Cutting fume leaves a laser cutter's chamber at the back, drawn by an outside purifier at 70 m³/h. A pipe is needed from the chamber to the exhaust stub. All distances are from the outer face of the cabinet's rear wall, along one level axis.

- Inlet: a steel plate from 216 to 228 mm in front, with a 46 mm hole. Nothing should stand out of its far side, where a spark screen sits.
- The rear wall itself has a 46 mm hole. A flange with a 45.1 mm bore, screwed to its outer face, is to carry the pipe.
- Outlet: the stub, 46 mm inside, begins 95 mm behind.
- A frame tube crosses below, from 40 to 100 mm in front; its top lies 29 mm under the axis.
- The pipe goes in and out from the rear.
- The air carries metal dust and fine sparks.
- 300 a year.

All the openings lie on one axis, so a straight piece of steel tube is enough, sawn to length. S235 doesn't mind fine sparks, which could burn through a plastic hose, and it welds to the flange.

The outside is 45 mm: it slides through both 46 mm holes and into the stub with 0.5 mm all round, and passes the frame tube with 6.5 mm to spare. With a wall of 1.5 mm the bore is 42 mm, and the fume moves at 14 m/s (70 / 3600 / 0.001385 m²).

The length is 336 mm. In front the tube ends 224 mm from the wall, so it sits 8 mm deep in the plate and stays 4 mm short of its far side. Behind, it reaches 112 mm out and overlaps the stub by 17 mm. Both ends are plain sliding fits, so the duct draws out to the rear once the stub is off and the flange unscrewed.

The model, in OpenSCAD:

```openscad
// Fume duct, drawn upright: z = 0 is its front end, 224 in front of the rear wall's outer face, and z runs to the rear.

$fn = 96;

SKIN = 1.5;
DUCT_D = 45;
DUCT_Y = [476, 812];  // both ends, from the machine's front; the rear wall's outer face is at 700

d = DUCT_D;
wall = SKIN;
length = DUCT_Y[1] - DUCT_Y[0];
eps = 0.01;

difference() {
    cylinder(d = d, h = length);
    translate([0, 0, -eps])
        cylinder(d = d - 2 * wall, h = length + 2 * eps);
}
```
